- First gear of a servo's reduction, fixed on the motor shaft.
- Shaft: 1.5 mm diameter, with a flat 0.6 mm from its axis over the last 2 mm. The start of the flat is the datum.
- It drives a 20-tooth wheel: module 0.3, 20° pressure angle, profile shift -0.3, axis 4.35 mm away, teeth from 0.3 to 1.8 mm above the datum. The ratio wanted is 2.22.
- Peak torque is 15 mN m, and speed reaches 22,800 rpm in grease.
- The motor's bearings must not take a pressing force during fitting.
- Once fitted, it passes through a 4.03 mm hole.
- Quantity: 5,000 a year.

A ratio of 2.22 against 20 teeth means 9 teeth. I shift them outward by 0.3 module, which matches the wheel's shift and thickens the small teeth at the root. The tips measure 3.48 mm, so the pinion clears the 4.03 mm hole by 0.27 mm all round.

The hole is a broached D, 0.02 mm larger than the shaft. The pinion slips on to the end of the flat and is held by retaining compound, so nothing presses on the motor's bearings. The flat takes the torque. The thinnest metal under a tooth gap is 0.3 mm.

The tooth force is 15 / 1.35 = 11 N, roughly 80 MPa at the root. Bar of 42CrMo4 supplied at 30 HRC is strong enough as it comes. It is turned, broached and hobbed, with no later heat treatment to distort that thin wall. The 2 mm face covers the wheel's teeth at both edges.

CAD program (FreeCAD, mm):

```python
"""Motor pinion."""

import math
import FreeCAD as App
import Part
from FreeCAD import Vector


class Gear:
    def __init__(self, module, teeth, shift, addendum=1):
        self.module = module
        self.teeth = teeth
        self.shift = shift
        self.addendum = addendum

    @property
    def pitch_r(self):
        return self.module * self.teeth / 2

    @property
    def base_r(self):
        return self.pitch_r * math.cos(math.radians(PRESSURE_ANGLE))

    @property
    def tip_r(self):
        return self.pitch_r + self.module * (self.addendum + self.shift)

    @property
    def root_r(self):
        return self.pitch_r - self.module * (1.25 - self.shift)


PRESSURE_ANGLE = 20
BACKLASH = 0.012
MOTOR_PINION = Gear(0.3, 9, 0.3)
PINION_FACE = 2
SHAFT_D = 1.5
SHAFT_FLAT = 0.6
MOTOR_PINION_PLAY = 0.02


def polar(centre, r, angle):
    return centre + Vector(r * math.cos(math.radians(angle)), r * math.sin(math.radians(angle)), 0)


ORIGIN = Vector(0, 0, 0)


def half_tooth(gear, r, thinned):
    """Half the angle, in degrees, that a tooth fills at radius r."""
    a = math.radians(PRESSURE_ANGLE)
    b = math.acos(min(1, gear.base_r / r))
    thick = gear.module * (math.pi / 2 + 2 * gear.shift * math.tan(a)) - thinned
    return math.degrees(thick / (2 * gear.pitch_r) + math.tan(a) - a - math.tan(b) + b)


def spline(points):
    curve = Part.BSplineCurve()
    curve.interpolate(points)
    return curve.toShape()


def teeth(gear, thinned=BACKLASH):
    """A gear's outline, with its first tooth on +x: two involutes, a land and a round root, patterned."""
    start, pitch = max(gear.root_r + 0.25 * gear.module, gear.base_r), 360 / gear.teeth
    radii = [start + (gear.tip_r - start) * f for f in (0, 0.15, 0.4, 0.7, 1)]
    left, right = ([polar(ORIGIN, r, side * half_tooth(gear, r, thinned)) for r in radii] for side in (1, -1))
    tooth = [
        spline(right),
        Part.Arc(right[-1], Vector(gear.tip_r, 0, 0), left[-1]).toShape(),
        spline(left),
        Part.Arc(left[0], polar(ORIGIN, gear.root_r, pitch / 2), polar(ORIGIN, start, pitch - half_tooth(gear, start, thinned))).toShape(),
    ]
    edges = [edge.rotated(ORIGIN, Vector(0, 0, 1), k * pitch) for k in range(gear.teeth) for edge in tooth]
    return Part.Face(Part.Wire(edges))


def motor_shaft_end(length, play=0):
    shaft = Part.makeCylinder((SHAFT_D + play) / 2, length)
    flat = Part.makeBox(SHAFT_D, SHAFT_D, length, Vector(SHAFT_FLAT + play / 2, -SHAFT_D / 2, 0))
    return shaft.cut(flat)


part = teeth(MOTOR_PINION).extrude(Vector(0, 0, PINION_FACE))
part = part.cut(motor_shaft_end(PINION_FACE, MOTOR_PINION_PLAY))

result = part
Part.show(result)
```
